This shaft is the middle step of the gearing that rolls a robot's upper arm. It takes its torque from a wheel and drives the last gear at 6.93 to 1.

Measure from the shoulder of the inner bearing, toward the outer one. The two bearings are cylindrical roller bearings, 20 × 47 × 14 mm, whose facing sides stand at 0 and 81 mm. The driving wheel has a 32 mm bore from 8 to 29 mm, with a keyway for an 8 × 7 mm key. The driven gear has 104 teeth of module 2.5, 20° pressure angle and profile shift −0.3; its face runs from 30 to 59 mm, and the centres are fixed at 148.75 mm.

Peak torque is 270 Nm in both directions at up to 243 rpm, in an oil bath with 0.3 mm of end float. Backlash must stay small without adjustment. 800 are needed a year.

The ratio and the 104-tooth gear give 15 teeth. The fixed centres then ask for a shift of +0.3, which also keeps so few teeth from being undercut. At peak the teeth carry 270 Nm/18.75 mm = 14.4 kN, so I cut them into the shaft itself, in 16MnCr5, hobbed and case-hardened. Flanks and journals are ground afterwards, because hardening distorts them and nothing can be adjusted later.

The teeth are 31 mm long, 1 mm past the gear at each end, so end float never takes away contact. Their inner end is also the shoulder for the driving wheel.

The wheel's seat is ground 0.08 mm over 32 mm. The shrink fit carries the reversing torque without play, and the key is a reserve. Each bearing journal is 13.5 mm long, just short of the bearing. Beyond the teeth the shaft drops to 26 mm, which gives the outer bearing its shoulder.

The model, in CadQuery:

```python
"""Roll pinion. The inner bearing's shoulder, from which the brief measures, is at z = 241; z runs toward the outer bearing."""

import math
import cadquery as cq


def polar(r, angle):
    return r * math.cos(math.radians(angle)), r * math.sin(math.radians(angle))


HEAVY_SHRINK = 0.08  # on a ground shaft: s6 over 100, u6 from 30 to 50
BEARING_FIT = 0.01  # k5 journals of small bearings, M7 seats
BACKLASH = 0.015
CASE_FLOOR = 243
CASE_RIM = 322
GEAR_MODULE, GEAR_TEETH, GEAR_SHIFT = 2.5, 15, 0.3
GEAR_Z0, GEAR_Z1 = 270, 301
TIP_D = GEAR_MODULE * (GEAR_TEETH + 2 + 2 * GEAR_SHIFT)
ROLL_SHOULDERS = CASE_FLOOR - 2, CASE_RIM
SHAFT_BEARING_BORE = 20
ROLL_SEAT = 32  # shrunk on, the wheel holds 620 Nm or more without its key; the peak is 270
KEY_WIDTH, KEY_HEIGHT = 8, 7
KEY_Z0, KEY_Z1 = 249, 267
CHAMFER = 0.5


def turned_blank():
    """The turned shaft, with a lead-in chamfer on every outside corner."""
    journal = (SHAFT_BEARING_BORE + BEARING_FIT) / 2
    seat = (ROLL_SEAT + HEAVY_SHRINK) / 2
    tip = TIP_D / 2
    collar = 26 / 2
    bottom, top = 227.5, 335.5
    inner, outer = ROLL_SHOULDERS
    c = CHAMFER
    return (
        cq.Workplane("XZ")
        .polyline([
            (0, bottom),
            (journal - c, bottom), (journal, bottom + c),
            (journal, inner),
            (seat - c, inner), (seat, inner + c),
            (seat, GEAR_Z0),
            (tip - c, GEAR_Z0), (tip, GEAR_Z0 + c),
            (tip, GEAR_Z1 - c), (tip - c, GEAR_Z1),
            (collar, GEAR_Z1),
            (collar, outer - c), (collar - c, outer),
            (journal, outer),
            (journal, top - c), (journal - c, top),
            (0, top),
        ])
        .close()
        .revolve(360, (0, 0, 0), (0, 1, 0))
    )


def half_tooth(r):
    """Half the angle that an involute tooth of 20 degrees covers at a radius."""
    angle = math.radians(20)
    thick = (math.pi / 2 + 2 * GEAR_SHIFT * math.tan(angle) - BACKLASH / GEAR_MODULE) / GEAR_TEETH + math.tan(angle) - angle
    pressure = math.acos(min(GEAR_MODULE * GEAR_TEETH / 2 * math.cos(angle) / r, 1))
    return math.degrees(thick - math.tan(pressure) + pressure)


def tooth_gap():
    """The gap next to the tooth that stands on +X."""
    m, z = GEAR_MODULE, GEAR_TEETH
    root, tip = TIP_D / 2 - 2.25 * m, TIP_D / 2 + 0.1 * m
    foot = root + 0.24 * m
    flank = [(r, half_tooth(r)) for r in (foot + (tip - foot) * k / 4 for k in range(5))]
    toe = min(flank[0][1] + math.degrees(0.2 * m / root), 170 / z)
    left = [polar(r, a) for r, a in flank]
    right = [polar(r, 360 / z - a) for r, a in flank]
    return (
        cq.Workplane("XY", origin=(0, 0, GEAR_Z0))
        .moveTo(*left[0])
        .spline(left[1:], includeCurrent=True)
        .lineTo(*polar(tip + m, 180 / z))
        .lineTo(*right[-1])
        .spline(right[-2::-1], includeCurrent=True)
        .lineTo(*polar(root, 360 / z - toe))
        .lineTo(*polar(root, toe))
        .close()
        .extrude(GEAR_Z1 - GEAR_Z0)
    )


def key_seat():
    key_floor = ROLL_SEAT / 2 - 0.6 * KEY_HEIGHT
    return (
        cq.Workplane("ZX", origin=(0, key_floor, (KEY_Z0 + KEY_Z1) / 2))
        .slot2D(KEY_Z1 - KEY_Z0, KEY_WIDTH)
        .extrude(ROLL_SEAT - key_floor)
    )


pinion = turned_blank()

gap = tooth_gap()
for k in range(GEAR_TEETH):
    pinion = pinion.cut(gap.rotate((0, 0, 0), (0, 0, 1), 360 / GEAR_TEETH * k))

result = pinion.cut(key_seat())
```
